Behind our tracked beach cleaner the sand must look combed, with no track marks. Please design the blade that does it.

The tracks measure 1,070 mm over their outer edges. The blade hangs on a 30 mm tube, 1,134 mm long, which lies against its front face with its axis 108 mm above the sand. Skids carry the rake's front, so the lower edge runs at sand level.

Expect about 300 N of drag spread over the width at up to 3 km/h, in wet salt sand. The machine may be at most 1.3 m wide. It has no drive, and nobody should need to adjust it. We build 20 a year.

The blade has to cover both track marks and still catch the sand pushed sideways, so I make it 1,150 mm wide, 40 mm past each track. Both ends fold forward by 42 mm. They keep sand from spilling out and leaving a ridge, and they stiffen the corners.

It is 2 mm stainless, because sand keeps the surface scoured bare. The height is 128 mm, so the tube can be welded along the upper part. With 300 N at the lower edge, 108 mm below the tube's axis, the sheet bends at about 42 MPa.

The lower edge has 22 notches at 50 mm pitch, each 28 mm deep, 42 wide at the bottom and 6 at the top. The teeth between them are 8 mm wide at the tip and broaden upward. They comb the surface while the solid sheet above them levels it. Everything is laser-cut in the flat before the two folds.

CAD program (FreeCAD, mm):

```python
"""Rake blade."""

import FreeCAD as App
import Part
from FreeCAD import Vector
from math import cos, radians, sin

BLADE_HALF = 575
BLADE_H = 128
BLADE_T = 2
BLADE_PITCH = 50
BLADE_TOOTH = 28
BLADE_DEPTH = 42
BLADE_R = 4  # inside radius of the folds


def face_line(inset):
    """Edges of one face of the folded sheet, so far in from the outer face."""
    half = BLADE_HALF - inset
    r = BLADE_R + BLADE_T - inset
    cx = half - r
    cy = -inset - r
    dx, dy = r * cos(radians(45)), r * sin(radians(45))
    return [
        Part.LineSegment(Vector(half, -BLADE_DEPTH, 0), Vector(half, cy, 0)).toShape(),
        Part.Arc(Vector(half, cy, 0), Vector(cx + dx, cy + dy, 0), Vector(cx, -inset, 0)).toShape(),
        Part.LineSegment(Vector(cx, -inset, 0), Vector(-cx, -inset, 0)).toShape(),
        Part.Arc(Vector(-cx, -inset, 0), Vector(-cx - dx, cy + dy, 0), Vector(-half, cy, 0)).toShape(),
        Part.LineSegment(Vector(-half, cy, 0), Vector(-half, -BLADE_DEPTH, 0)).toShape(),
    ]


edges = face_line(0) + face_line(BLADE_T)
for side in (-1, 1):
    edges.append(Part.LineSegment(
        Vector(side * BLADE_HALF, -BLADE_DEPTH, 0),
        Vector(side * (BLADE_HALF - BLADE_T), -BLADE_DEPTH, 0),
    ).toShape())
profile = Part.Face(Part.Wire(Part.sortEdges(edges)[0]))
blade = profile.extrude(Vector(0, 0, BLADE_H))

# gaps between the teeth
gaps = []
for i in range(22):
    x = (i - 10.5) * BLADE_PITCH
    outline = Part.makePolygon([
        Vector(x - 21, 0, 0),
        Vector(x + 21, 0, 0),
        Vector(x + 3, 0, BLADE_TOOTH),
        Vector(x - 3, 0, BLADE_TOOTH),
        Vector(x - 21, 0, 0),
    ])
    gaps.append(Part.Face(outline).extrude(Vector(0, -BLADE_T, 0)))

result = blade.cut(gaps)
Part.show(result)
```
